- Fixed axle of a small belt wheel. It must also tension the belt, with at least 5 mm of adjustment, and then stay put.
- Datum: the flat mounting face, z = 0, which has one M8 thread.
- Two ball bearings 17 x 30 x 7 at z = 9 to 16 and 31 to 38. Their inner rings stand still; their rings' outside is about 21 mm.
- The wheel round them starts at z = 7 and must turn freely.
- Belt pull: 1,200 N across the axle at z = 22.5.
- An M8 screw 55 mm long and a washer 16 mm across are to hand.
- The fitter has an open spanner of 27 mm.
- Indoor use. Yearly need: 40.

A slide with its own adjusting screw would take more pieces. Here the axle itself adjusts: its 8.4 mm hole lies 3 mm off centre. Turning it about the screw shifts the wheel by up to 6 mm, and the same screw then clamps it.

The belt tries to turn it with 1,200 N x 3 mm = 3.6 N m, which the clamped foot resists by friction. That foot is a hexagon for a 27 mm spanner, 31.2 mm across its corners. An ordinary one does not reach its flats: it is about 10 mm thick, and the wheel leaves only 7 mm above the mounting face. So the fitter must be given a thin open one, at most 6 mm thick, before the belt can be tensioned. It is not yet among the machine's parts, and has to be ordered with them. Two flats would let it in along one line only, where screw heads 8 mm high can stand 54 mm from the wheel's middle. With six, its handle can be set clear of them.

A 21.2 mm shoulder ends at z = 9 and meets only the first bearing's inner ring, so the wheel stays clear. The journal is 16.98 mm, a sliding fit, because the inner rings stand still.

The tip ends at z = 38.2 mm, 0.2 mm past the second bearing. The washer therefore clamps the axle and leaves the bearings unsqueezed. Centred on the screw, it reaches 2.5 mm past the journal on one side, which keeps them on.

Beside the hole only 1.3 mm of journal wall remains, so it is steel: C45, turned, with flats milled and hole drilled, then blackened.

The part in FreeCAD (millimetres):

```python
"""Small eccentric."""

import FreeCAD as App
import Part
from FreeCAD import Vector

SMALL_BEARING = {"bore": 17, "d": 30}
SMALL_IDLER = {"bearing": SMALL_BEARING, "width": 31, "lip": 2, "base_d": 32, "base_l": 7, "screw": 8, "offset": 3}
ECCENTRIC_FLATS = 27  # for a thin open spanner, at most 6 thick, that goes in under the wheel
END_PLAY = 0.2
SEAT_PLAY = 0.02
WASHER = {8: (8.4, 16, 1.6), 12: (13, 24, 2.5)}


def ring_d(bearing):
    """The outside of a ball bearing's inner ring."""
    return round(bearing["bore"] + 0.32 * (bearing["d"] - bearing["bore"]), 1)


def turned(*profile):
    """Revolves a half section of (radius, z) about z."""
    points = [Vector(r, 0, z) for r, z in profile]
    face = Part.Face(Part.makePolygon(points + points[:1]))
    return face.revolve(Vector(0, 0, 0), Vector(0, 0, 1), 360)


def axle_profile(size):
    """From the foot's rim to the tip."""
    bearing = size["bearing"]
    base, shoulder, journal = size["base_d"] / 2, ring_d(bearing) / 2, (bearing["bore"] - SEAT_PLAY) / 2
    step, seat, end = size["base_l"] - 1, size["base_l"] + size["lip"], size["base_l"] + size["width"] + END_PLAY
    return [(base, 0), (base, step), (shoulder, step), (shoulder, seat), (journal, seat), (journal, end - 0.3), (journal - 0.3, end), (0, end)]


def make_small_eccentric():
    size = SMALL_IDLER
    base_d, base_l = size["base_d"], size["base_l"]
    part = turned((0, 0), *axle_profile(size))
    cuts = []
    for i in range(6):  # three pairs of flats, so that the spanner's handle can be set clear of the neighbours
        flat = Part.makeBox(2 * base_d, base_d, base_l, Vector(-base_d, ECCENTRIC_FLATS / 2, 0))
        flat.rotate(Vector(0, 0, 0), Vector(0, 0, 1), 60 * i)
        cuts.append(flat)
    height = part.BoundBox.ZMax
    cuts.append(Part.makeCylinder(WASHER[size["screw"]][0] / 2, height + 2, Vector(size["offset"], 0, -1)))
    for tool in cuts:
        part = part.cut(tool)
    return part.removeSplitter()


result = make_small_eccentric()
Part.show(result)
```
